The hub turns on a fixed vertical spindle and carries the whole swinging arm of a hand-guided dispenser. Heights are from the table top, distances from the swing axis.
- Two bearings, 20 x 37 x 9, with undersides at 100 and 155; a 24 mm spacer lies between them. Only the lower one may fix the height.
- Below, a stop ring bears at 98, its 36.9 mm spigot reaching up to 100.
- In front, the arm's steel tongue, 20 thick, starts 21.6 from the axis. Two 6 mm cross dowels sit 29.5 out, at 120 and 154.
- Side plates bear 23 either side, with M6 screws at (0, 147), (18, 137) and (0, 114), given as distance out and height.
- A hose bracket bears 22 behind, with M6 screws 14 either side at 130.
- Tilting moment: 120 N m.
- 150 a year, indoors, wiped with alcohol.

The tilting moment has to pass from the tongue's dowels into two bearings, so I want one stiff block with both seats in line. I mill it from 6061-T6, 58 x 46 x 66 mm, and powder coat it with the seats, the slot, the dowel holes and the threads masked: 0.06 mm of powder on each wall would already close the slot's 0.1 mm of play.

Each end gets a 36.98 mm seat, a light press on the outer ring. The upper seat is 9.3 mm deep for a 9 mm bearing, so that bearing is pressed in until it meets the spacer, 0.3 mm off its shoulder, and the lower one sets the height. Behind each seat a 32 mm relief, 1 mm deep, keeps the block off the seals, and a 26 mm bore clears the spacer.

The tongue enters a 20.1 mm slot through the full height, which leaves 3 mm of wall to the bearing seats. The dowels are 34 mm apart and carry 120 / 0.034 = 3.5 kN each. They bear in 12.5 mm of aluminium on either side: 3500 / (2 x 12.5 x 6) = 23 MPa.

The part in CadQuery (millimetres):

```python
"""Hub block."""

import math
import cadquery as cq

N7 = -0.02
DRILL_POINT = 140
BASE_BEARING = (20, 37, 9)  # 6904
HUB_BACK, HUB_FRONT, HUB_W, HUB_BOTTOM, HUB_TOP = -22, 36, 46, 98, 164
HUB_SEAT_Z = (HUB_BOTTOM + 2, HUB_TOP - BASE_BEARING[2])  # undersides of the two bearings
BEARING_FLOAT = 0.3
HUB_SCREWS = [(0, 147), (18, 137), (0, 114)]
ROOT_BACK = 21.5
ROOT_W = 20
ROOT_DOWEL_X, ROOT_DOWEL_Z = 29.5, (120, 154)
BRACKET_SCREW_Y = 14
BRACKET_SCREW_Z = 130
AFT = (1, 0, 0)
FAR = (0, 1, 0)
SIDES = (-1, 1)


def hole(at, way, d, depth, pilot=None, lead=0.3):
    """A cutter with a chamfer at the mouth; pilot is the diameter and depth of a blind hole's drilling."""
    points = [(0, 0), (d / 2 + lead, 0), (d / 2, lead), (d / 2, depth)]
    if pilot:
        r, deep = pilot[0] / 2, pilot[1]
        points += [(r, depth), (r, deep), (0, deep + r / math.tan(math.radians(DRILL_POINT / 2)))]
    else:
        points.append((0, depth))
    cutter = cq.Workplane("XZ").polyline(points).close().revolve(360, (0, 0, 0), (0, 1, 0))
    return cutter.val().moved(cq.Location(cq.Plane(origin=at, normal=way)))


def tapped_m6(at, way, through=False):
    return hole(at, way, 6, 12, None if through else (5, 14))


block = (
    cq.Workplane("XY", origin=(HUB_BACK, 0, HUB_BOTTOM))
    .box(HUB_FRONT - HUB_BACK, HUB_W, HUB_TOP - HUB_BOTTOM, centered=(False, True, False))
    .edges("|Z")
    .fillet(2)
)

slot = cq.Workplane("XY", origin=(ROOT_BACK, 0, HUB_BOTTOM)).box(
    HUB_FRONT - ROOT_BACK, ROOT_W + 0.1, HUB_TOP - HUB_BOTTOM, centered=(False, True, False)
)
block = block.cut(slot)

# bearing seats, their reliefs and the bore between them
seat_r = (BASE_BEARING[1] + N7) / 2
lower = HUB_SEAT_Z[0] + BASE_BEARING[2]
upper = HUB_SEAT_Z[1] - BEARING_FLOAT
bore = (
    cq.Workplane("XZ")
    .polyline(
        [
            (0, HUB_BOTTOM),
            (seat_r + 0.5, HUB_BOTTOM),
            (seat_r, HUB_BOTTOM + 0.5),
            (seat_r, lower),
            (16, lower),
            (16, lower + 1),
            (13, lower + 1),
            (13, upper - 1),
            (16, upper - 1),
            (16, upper),
            (seat_r, upper),
            (seat_r, HUB_TOP - 0.5),
            (seat_r + 0.5, HUB_TOP),
            (0, HUB_TOP),
        ]
    )
    .close()
    .revolve(360, (0, 0, 0), (0, 1, 0))
)
block = block.cut(bore)

HUB_HOLES = [
    *(tapped_m6((x, s * HUB_W / 2, z), (0, -s, 0), x == 0) for x, z in HUB_SCREWS for s in SIDES),
    *(hole((ROOT_DOWEL_X, -HUB_W / 2, z), FAR, 6, HUB_W) for z in ROOT_DOWEL_Z),
    *(tapped_m6((HUB_BACK, s * BRACKET_SCREW_Y, BRACKET_SCREW_Z), AFT) for s in SIDES),
]
for cutter in HUB_HOLES:
    block = block.cut(cq.Workplane(obj=cutter))

result = block
```
